A saw's vertical slide runs on two rails, and a folding bellows keeps spray off them from below. The bellows' upper end needs a holder on the fixed saddle plate.

Datum: the saddle's lower edge, at its rear face; forward is toward the slide.

- Saddle: 19.5 thick, 360 wide, with a square edge. Two M5 threads in its rear face, 40 to each side of the middle and 13 above the edge. Behind it, 48 are free.
- Rails: they pass from 45 to 75 forward, and reach 122 to each side with their beds.
- The slide's back moves up and down 77.5 forward.
- Bellows: three-sided and open toward the slide, 310 wide, from 10 to 76 forward; it is glued on from below by a cuff 30 wide, and pulls with some 20 N.
- Constant spray with grit.
- Yearly need: 100.

Spray reaches this place all day, and paint would chip at the screws, so I use 3 mm stainless 304, laser-cut, bent once and passivated.

One leg stands behind the saddle and takes the two screws. The other lies flat below it, 310 wide like the bellows. Its upper face is 3 under the saddle's edge: the bend has an inner radius of 3, and without that gap the saddle's square edge would ride on it.

The flat leg ends 76 forward, 1.5 short of the moving slide. A window 250 wide, open to the front, lets the rails through. It clears their beds by 3 at the sides and the rails' tops by about 5. That leaves 30 at either side, as wide as the bellows' cuff, so the glue has a full land. A pull of 20 N is no load for this thickness.

The model, in CadQuery:

```python
"""Bellows collar. Hangs on the saddle's back, and holds the Z bellows round the rails. The saddle's lower edge, at its rear face, lies at y = 241, z = 25, with its middle at x = 0; forward is -y, and z points up."""

import cadquery as cq

CLEAR = {3: 3.4, 4: 4.5, 5: 5.5, 6: 6.6, 8: 9, 10: 11, 12: 13.5}
RESIN_T = 3
RAIL_45 = dict(size=45, kg_m=10.4, block_g=3600, w=45, h=38, waist=33, pitch=105, screw=12, hole=14, head=20, sink=17, top=70, gap=9.5, block_w=86, block_l=171, steel=129, along=80, across=60, thread=10, deep=17)
RAIL_35 = dict(size=35, kg_m=6.3, block_g=1450, w=34, h=29, waist=25, pitch=80, screw=8, hole=9, head=14, sink=12, top=55, gap=7.5, block_w=70, block_l=112.4, steel=80, along=50, across=50, thread=8, deep=12)
SLIDE_T = 20  # truck, carriage and ram plates
BEAM_Y = 1800
SEAT_T = 20
CARRIAGE_Z = 2190
X_RAIL_Y = BEAM_Y - SEAT_T - RESIN_T
POCKET_DEPTH = 2
CARRIAGE_Y = X_RAIL_Y - RAIL_45["top"] + POCKET_DEPTH - SLIDE_T
PAD_D = 48
SADDLE_H = 400
SADDLE_T = 19.5
C_AXIS_Y = 1400
RAM_Z = 1965
SADDLE_Y = CARRIAGE_Y - PAD_D - SADDLE_T
RAM_BACK = SADDLE_Y - RAIL_35["top"] - RESIN_T - C_AXIS_Y
Z_BELLOWS_W = 310
Z_BELLOWS_H = 66
Z_BELLOWS_Y = RAM_BACK + 1.5
Z_BELLOWS_IN = 30
PAN_T = 3
COLLAR_SCREW_X = 40
COLLAR_SCREW_UP = 13
SADDLE_FOOT = CARRIAGE_Z - SADDLE_H / 2 - RAM_Z
COLLAR_Z = SADDLE_FOOT - 2 * PAN_T

COLLAR_SCREWS = [(s * COLLAR_SCREW_X, SADDLE_FOOT + COLLAR_SCREW_UP) for s in (-1, 1)]

t, half = PAN_T, Z_BELLOWS_W / 2
back, inner = SADDLE_Y + SADDLE_T - C_AXIS_Y, half - Z_BELLOWS_IN
top = SADDLE_FOOT + COLLAR_SCREW_UP + 10

# bent sheet, t inside the bend
collar = (
    cq.Workplane("YZ")
    .moveTo(Z_BELLOWS_Y, COLLAR_Z)
    .lineTo(back - t, COLLAR_Z)
    .tangentArcPoint((back + t, COLLAR_Z + 2 * t), relative=False)
    .lineTo(back + t, top)
    .lineTo(back, top)
    .lineTo(back, COLLAR_Z + 2 * t)
    .tangentArcPoint((back - t, COLLAR_Z + t), relative=False)
    .lineTo(Z_BELLOWS_Y, COLLAR_Z + t)
    .close()
    .extrude(half, both=True)
)

# opening round the rails
opening = (
    cq.Workplane("XY", origin=(0, 0, COLLAR_Z))
    .box(2 * inner, Z_BELLOWS_Y + Z_BELLOWS_H - Z_BELLOWS_IN, t, centered=(True, False, False))
    .edges("|Z")
    .fillet(4)
)

# screw holes into the saddle's back
holes = (
    cq.Workplane("XZ", origin=(0, back, 0))
    .pushPoints(COLLAR_SCREWS)
    .circle(CLEAR[5] / 2)
    .extrude(-t)
)

result = collar.cut(opening).cut(holes)
```
